Between each hand of a serving robot and its tray sits a piece that holds the tray's side wall and makes up for arms that don't come out at exactly the right spread. The tray wall is 2.1 mm vacuum-formed ABS, with high spots of 0.1 mm on its outer side and an 8 mm hole 8.5 mm below its rim, clamped from inside by an M5 × 10 thumb screw with a 20 mm head, and square to it, 7.8 mm away, begins the hand's barrel with a 12 mm bore 34 deep and an M4 locking screw 9 mm in from its mouth. The piece must be able to shift at least 1.5 mm along the bore before it is locked, carry 50 N downward at the tray wall, and put up with washing and with the tray being taken off daily; the yearly need is 10.

A pin that slides in the barrel and is then locked takes up the arms' spread, and a disc on its end gives the tray wall something flat to be clamped to. Both turn from one acetal bar, which doesn't rust or scratch the tray.

The pin is 11.8 for the 12 mm bore and stands 19 out of the disc. On the wall's high spots, the 6 mm disc leaves 1.7 mm to the barrel's mouth for the shift, and the pin still reaches some 8 mm past the locking screw.

The disc is 40 across, twice the thumb screw's head, so it backs the thin wall well beyond the clamped spot to both sides and below. Above, the wall ends 8.5 mm from the hole's middle, and the disc stands 11.5 mm over the rim.

Daily use would strip a thread in acetal, so a 6 mm hole takes an M5 heat-set insert 8 long. The pin is weakest around that hole: drawn out by 1.5 mm, 50 × 9.3 = 465 N·mm over 150 mm³ is 3.1 MPa, which is little for acetal. A 4.2 mm bore runs on through the pin.

The model, in build123d:

```python
"""Tray pivot."""

from build123d import *

ON = (Align.CENTER, Align.CENTER, Align.MIN)
PIVOT_D, PIVOT_T, PIVOT_PIN, PIVOT_PIN_L = 40, 6, 11.8, 19  # the tray doesn't tilt: the pin slides in the barrel to take up the arms' spread, and is then locked
PIVOT_INSERT_D = 6
PIVOT_INSERT_HOLE = 10
PIVOT_BORE = 4.2

with BuildPart() as pivot:
    Cylinder(PIVOT_D / 2, PIVOT_T, align=ON)
    Cylinder(PIVOT_PIN / 2, PIVOT_T + PIVOT_PIN_L, align=ON)
    rings = pivot.edges().filter_by(GeomType.CIRCLE)
    chamfer(rings.group_by(Axis.Z)[-1] + rings.group_by(SortBy.RADIUS)[-1], 0.5)
    Hole(PIVOT_BORE / 2)
    Cylinder(PIVOT_INSERT_D / 2, PIVOT_INSERT_HOLE, align=ON, mode=Mode.SUBTRACT)
    with Locations((0, 0, PIVOT_INSERT_HOLE)):  # the drill's point
        Cone(PIVOT_INSERT_D / 2, 0, 0.3 * PIVOT_INSERT_D, align=ON, mode=Mode.SUBTRACT)

result = pivot.part
```
